The battery in our floor robot must not rattle when the robot bumps into furniture. The pack weighs 98 g and stands on edge in a bay, on a screwed door. It is 37 mm high and 68 mm long; its top is the round back of a cell, 19 mm across. The bay's roof is 39.2 mm above the door's inner face, and its flat part measures 66.6 x 17.6 mm.

Fill the space between pack and roof so that the pack stays down, with plastic sizes varying by a few tenths. The door has only two small screws and is fitted by hand, so it mustn't need force. The part should stay in place when the pack is changed. 60,000 robots a year, one each.

2.2 mm is left above the pack. A moulded rib would either miss it or jam as sizes vary, so I use soft open-cell foam, 3 mm thick. The gap squeezes it by 0.8 mm, 27 %, and a few tenths either way still leave it in contact.

The foam gives less than 4 kPa at this squeeze. The round cell touches it over a strip about 8.4 mm wide and 50 mm long, so the push stays below 4 kPa x 420 mm² = 1.7 N. That steadies a pack of 1 N, and the door closes with a finger.

The pad is 50 x 14 mm, which leaves 8 mm at each end and 1.8 mm at each side of the roof's flat part: it can be stuck in by eye without climbing the rounded corners. Its own corners have a 3 mm radius, so they don't peel. It is cut from strip on a steel-rule die.

CAD program (CadQuery, mm):

```python
"""Battery pad."""

import cadquery as cq

result = (
    cq.Workplane("XY")
    .rect(50, 14)
    .extrude(3)
    .edges("|Z")
    .fillet(3)
)
```
